On top of a laboratory chiller the filler neck comes up through a larger hole in the painted cabinet. This part covers the gap between them.

- Neck: stainless 304, with a male thread M56 × 2, which starts 2 mm below the outer face of the cabinet's top and runs up past it.
- Hole in the top: 62 mm, concentric with the neck.
- The filler cap, 72.1 mm across its ribs, ends 5.75 mm above the top when shut. It must close without touching this part.
- Service staff take the part off before they lift the cabinet over the neck. It must not come loose when the user turns the cap.
- In plain sight, and often wetted with water and glycol.
- 1,500 are needed a year.

A threaded ring fits the neck that is already there, and needs nothing on the cabinet. It is turned from stainless 304, which stays bright under glycol splashes without paint that a tool would chip, and is then polished.

At 72 mm outside, it laps 5 mm over the sheet all round the 62 mm hole. Its height of 4 mm gives two full turns of the M56 × 2 thread and leaves 1.75 mm under the closed cap. A ring half as high would hold by one turn only. The model doesn't have this thread yet: its bore is still a plain 56 mm cylinder.

Two 3 mm holes on a 64 mm circle take a pin spanner, so the ring can be set tighter than fingers would manage and still come off for service. Ring and neck are both 304, and such threads can gall and seize when tightened dry, so the neck's thread needs a smear of anti-seize grease each time the ring goes on. The spanner holes lie midway between thread and rim, with 2.5 mm of metal on either side. The cap hides them in use. A 0.5 mm chamfer breaks the upper outer edge, where hands pass.

The part in FreeCAD (millimetres):

```python
"""Collar."""

import FreeCAD as App
import Part
from FreeCAD import Vector

NECK_D = 56
COLLAR_D = 72
COLLAR_H = 4
COLLAR_CHAMFER = 0.5
SPANNER_HOLE, SPANNER_PITCH = 3, 64

collar = Part.makeCylinder(COLLAR_D / 2, COLLAR_H)
top_edge = [e for e in collar.Edges if e.BoundBox.ZMin > COLLAR_H / 2]
collar = collar.makeChamfer(COLLAR_CHAMFER, top_edge)

neck = Part.makeCylinder(NECK_D / 2, COLLAR_H)
spanner_holes = [Part.makeCylinder(SPANNER_HOLE / 2, COLLAR_H, Vector(x, 0, 0))
                 for x in (-SPANNER_PITCH / 2, SPANNER_PITCH / 2)]  # for a pin spanner

result = collar.cut([neck] + spanner_holes)
Part.show(result)
```
